This part carries the truck's power electronics, about 7 kg, above drive and battery. Positions are (x, y) in mm from centreline and fork heel.

It rests on two walls, 15 thick, with M6 threads in their top edges at x ±183.5, y -265, -385, -545.

On top:
- two controllers, 150 x 180, at (±112, -492), M6 holes ±58, ±82; they shed heat through their bases
- units on M4 pairs, half-spacing in x: (-115, -355) 58; (-110, -280) 48; (35, -360), (135, -360), (245, -432) 36; (277, -482) 53; (0, -316), (165, -316), (245, -385) 33
- a service panel, M4 at (320, -380) and (320, -272)

Cables rise through 56 mm at (0, -470) and 30 mm at (240, -531), (310, -531), (70, -307.5).

Everything is fitted from above; no nut can be reached below. Stay within x -210 to 360, y -650 to -235. 300 a year.

Nobody can hold a nut underneath, so every unit screws into the panel itself. That sets the thickness: 8 mm gives the M6 and M4 screws 8 mm of thread.

Aluminium 6061-T6 spreads the controllers' heat and keeps the plate near 4 kg; steel of that thickness would weigh about 12 kg.

The plate is 542 x 350 mm. It starts just outside the left wall and reaches 154 mm past the right one, to carry three of the units and the service panel over the battery.

Six countersunk M6 screws hold it to the walls. Two of them lie under the controllers' bases, so their heads must be flush, and the panel has to be screwed down before the controllers go on.

The outline and the four cable openings are laser cut in one go, and the fixing holes are then tapped or countersunk. Rubber grommets snap into the openings.

The model, in FreeCAD:

```python
"""Power panel."""

import FreeCAD as App
import Part
from FreeCAD import Vector


def pair(x, y):
    return [(-x, y), (x, y)]


def grid(half_x, half_y, x=0, y=0):
    return [(x + i * half_x, y + j * half_y) for j in (-1, 1) for i in (-1, 1)]


def moved(points, x, y):
    return [(px + x, py + y) for px, py in points]


SIDES = (-1, 1)
CLEAR = {3: 3.4, 4: 4.5, 5: 5.5, 6: 6.6, 8: 9, 10: 11, 12: 13.5, 16: 17.5}  # ISO 273 medium
wall_x = 176
wall_t = 15
port_hole = 30
drive_y = -470
module = 2.5
ring_teeth = 110
pinion_teeth = 20
battery_at = (280, -426)
battery_poles = [(-40, -105), (30, -105)]
panel_t, panel_box, panel_screw_y, drive_port = 8, (-191, 345, -590, -240), (-265, -385, -545), 56
controller_at = pair(112, -492)
controller_screws = grid(58, 82)
servo_drive_at, servo_drive_box = (-115, -355), (100, 64, 36)
radio_at, radio_box = (-110, -280), (80, 56, 22)
contactor_at, contactor_box = [(35, -360), (135, -360), (245, -432)], (56, 46, 70)  # two in the line, and one for charging
fuse_at, fuse_box = (277, -482), (90, 32, 26)
branch_at, branch_box = [(0, -316), (165, -316), (245, -385)], (50, 24, 22)
service_screws = [(320, -380), (320, -272)]
ear = 8
pinion_y = drive_y + module * (ring_teeth + pinion_teeth) / 2


def panel(x0, x1, y0, y1, thickness, radius):
    box = Part.makeBox(x1 - x0, y1 - y0, thickness, Vector(x0, y0, 0))
    corners = [e for e in box.Edges if abs(e.Vertexes[0].Z - e.Vertexes[1].Z) > thickness / 2]
    return box.makeFillet(radius, corners)


def spun(profile):
    """The solid of a profile (r, z) about z."""
    points = [Vector(r, 0, z) for r, z in [*profile, profile[0]]]
    face = Part.Face(Part.makePolygon(points))
    return face.revolve(Vector(0, 0, 0), Vector(0, 0, 1), 360)


def drill(places, z, d, depth):
    return [Part.makeCylinder(d / 2, depth, Vector(x, y, z - depth)) for x, y in places]


def sink(places, z, d, depth):
    """A through hole for an ISO 10642 screw."""
    head, hole = 1.12 * d, CLEAR[d] / 2
    tool = spun([(0, 0), (0, -depth), (hole, -depth), (hole, hole - head), (head, 0)])
    return [tool.translated(Vector(x, y, z)) for x, y in places]


def ears(box):
    return pair(box[0] / 2 + ear, 0)


panel_units = [(servo_drive_at, servo_drive_box), (radio_at, radio_box), *((at, contactor_box) for at in contactor_at), (fuse_at, fuse_box), *((at, branch_box) for at in branch_at)]
panel_unit_screws = [p for at, box in panel_units for p in moved(ears(box), *at)] + service_screws
controller_holes = [p for at in controller_at for p in moved(controller_screws, *at)]
panel_screws = [(s * (wall_x + wall_t / 2), y) for s in SIDES for y in panel_screw_y]
panel_ports, servo_port = moved(battery_poles, *battery_at), (70, pinion_y)

plate = panel(panel_box[0] - 6, *panel_box[1:], panel_t, 10)
holes = drill([(0, drive_y)], panel_t, drive_port, panel_t)
holes += drill([*panel_ports, servo_port], panel_t, port_hole, panel_t)
holes += sink(panel_screws, panel_t, 6, panel_t)
holes += drill(controller_holes, panel_t, 6, panel_t)
holes += drill(panel_unit_screws, panel_t, 4, panel_t)

result = plate.cut(holes)
Part.show(result)
```
